- Holds the removable shroud of an effusion cell on its vacuum flange, and centres it.
- Heights count from the floor of the flange's recess. A ring groove in that floor, 88.3 to 94.3 mm across and 1 mm deep, takes this part.
- The shroud slides on from the front and stands on the floor. Its first 17 mm are bored to 94.4 mm.
- Six M3 screws, 4 mm long, come through the shroud from outside, 11 mm up and 60° apart.
- Inside, weld grooves round the ports reach out to 87 mm diameter.
- Load: the 0.8 kg shroud with its nose, at up to 40° from vertical.
- Ultra-high vacuum, baked at 200 °C; no trapped gas.
- Yearly need: 60.

The shroud must come off by hand, yet sit true. A ring turned from 316L does both.

Its outside is 94.2 mm, which leaves 0.2 mm of play in the shroud. The front edge is chamfered 1 mm deep over 2.5 mm of length, so that the long shroud finds it. The bore of 88.4 mm stays 0.7 mm clear of the port weld grooves on each side.

That makes the wall 2.9 mm, nearly six turns of M3 thread. It is enough for a shroud that pulls sideways with 0.8 × 9.81 × sin 40° = 5 N. The six holes go right through, so no gas is trapped behind the screws.

The ring rises 16 mm from the floor, which keeps the screw holes below the chamfer. Its rear 1 mm sits in the flange's groove and centres it for welding. The weld is stitched, and the groove vents between the stitches.

CAD program (build123d, mm):

```python
"""Collar."""

from build123d import *

SLIP = 0.1  # play on the diameter of what slips together
LEAD_IN, LEAD_IN_L = 1, 2.5  # depth of the chamfers that guide pieces together, and length of the slim ones
SHROUD_SEAT_D = 94.4
COLLAR_BORE, COLLAR_L, COLLAR_SEAT, COLLAR_THREAD, COLLAR_SCREW_Z = 88.4, 16, 1, 3, 11
COLLAR_ANGLES = range(0, 360, 60)
COLLAR_D = SHROUD_SEAT_D - 2 * SLIP
UP = (Align.CENTER, Align.CENTER, Align.MIN)


def radial(r, z, angle=0):
    """A place whose z points away from the axis."""
    return Rot(Z=angle) * Pos(r, 0, z) * Rot(Y=90)


def cross_hole(d, z, r0, r1, angles=(0,)):
    with Locations(*[radial(r0, z, a) for a in angles]):
        Cylinder(d / 2, r1 - r0, align=UP, mode=Mode.SUBTRACT)


def turned(points, mode=Mode.ADD):
    """Revolves an outline of (diameter, z) points."""
    with BuildSketch(Plane.XZ) as section:
        Polygon(*[(d / 2, z) for d, z in points], align=None)
    revolve(section.sketch, Axis.Z, mode=mode)


COLLAR_OUTSIDE = [(COLLAR_D - 2 * LEAD_IN, COLLAR_L), (COLLAR_D, COLLAR_L - LEAD_IN_L), (COLLAR_D, -COLLAR_SEAT)]

with BuildPart() as collar:
    turned([*COLLAR_OUTSIDE, (COLLAR_BORE, -COLLAR_SEAT), (COLLAR_BORE, COLLAR_L)])
    cross_hole(COLLAR_THREAD, COLLAR_SCREW_Z, 0, COLLAR_D, COLLAR_ANGLES)

result = collar.part
```
